In the base of a serving robot, seven posts hold two small steel plates 43 mm above the bottom plate. All plates are 5 mm thick and have a 6.6 mm hole on the post's axis, for M6 x 16 screws from above and below. Two swivel casters hang from one of the small plates, so a door strip can load a post with up to 400 N along its axis, either way. Each caster sweeps a circle of 50 mm radius whose centre lies 63 mm from the nearest post's axis, and needs 5 mm of air. The floor is mopped, so the inside gets damp. We need 21,000 posts a year.

The post is a spacer with a thread in each end. The caster leaves 63 - 50 - 5 = 8 mm round the axis, so up to 16 mm across would fit. I take 12 mm round bar, which still leaves a ring 2.4 mm wide round the 6.6 mm hole, after a 0.3 mm chamfer.

Bright free-cutting steel needs no work on its outside. It is sawn, faced to 43 mm and tapped at both ends, then zinc plated against damp.

The screws reach 16 - 5 = 11 mm into the post, so the M6 threads are 14 mm deep. With the tap drill's run-out, about 6 mm of solid steel stays between the two holes. The load of 400 N on an M6 core of 20 mm² is 20 MPa, so seat and thread settle the size, not strength.

The model, in build123d:

```python
"""Bridge post."""

import math
from functools import cache
from build123d import *

PITCH = {3: 0.5, 4: 0.7, 5: 0.8, 6: 1}
SHELL_Z = 33
BRIDGE_Z = 76
CARRIER_FOOT = 63.5
BRACKET_TOP = CARRIER_FOOT
SPRING_FITTED = 55
GUIDE_D = 10
GUIDE_TOP = BRACKET_TOP + SPRING_FITTED


def outline(points):
    """A face in the XY plane from corners (x, y) or (x, y, radius)."""
    face = Face(Wire.make_polygon([p[:2] for p in points]))
    for x, y, radius in (p for p in points if len(p) > 2):
        face = face.fillet_2d(radius, [min(face.vertices(), key=lambda v: math.hypot(v.X - x, v.Y - y))])
    return face if face.normal_at().Z > 0 else -face


def turned(points):
    """A solid of revolution about z from corners (r, z) or (r, z, radius)."""
    return Solid.revolve(Plane.XZ * outline(points), 360, Axis.Z)


def tapped(at, d, depth):
    """A blind thread into the face at a place, with the tap drill three pitches deeper."""
    core, drill = (d - PITCH[d]) / 2, depth + 3 * PITCH[d]
    return at * turned([(0, 0), (d / 2, 0), (d / 2, -depth), (core, -depth), (core, -drill), (0, -drill - 0.6 * core)])


RODS = {"bridge_post": (12, BRIDGE_Z - SHELL_Z, 6, 14), "spring_guide": (GUIDE_D, GUIDE_TOP - SHELL_Z, 6, 16)}  # diameter, length, thread, its depth


def tapped_rod(d, length, thread, depth):
    with BuildPart() as part:
        Cylinder(d / 2, length, align=(Align.CENTER, Align.CENTER, Align.MIN))
        chamfer(part.edges().filter_by(GeomType.CIRCLE), 0.3)
        add([tapped(Pos(0, 0, length), thread, depth), tapped(Rot(180, 0, 0), thread, depth)], mode=Mode.SUBTRACT)
    return part.part


@cache
def make_bridge_post():
    return tapped_rod(*RODS["bridge_post"])


result = make_bridge_post()
```
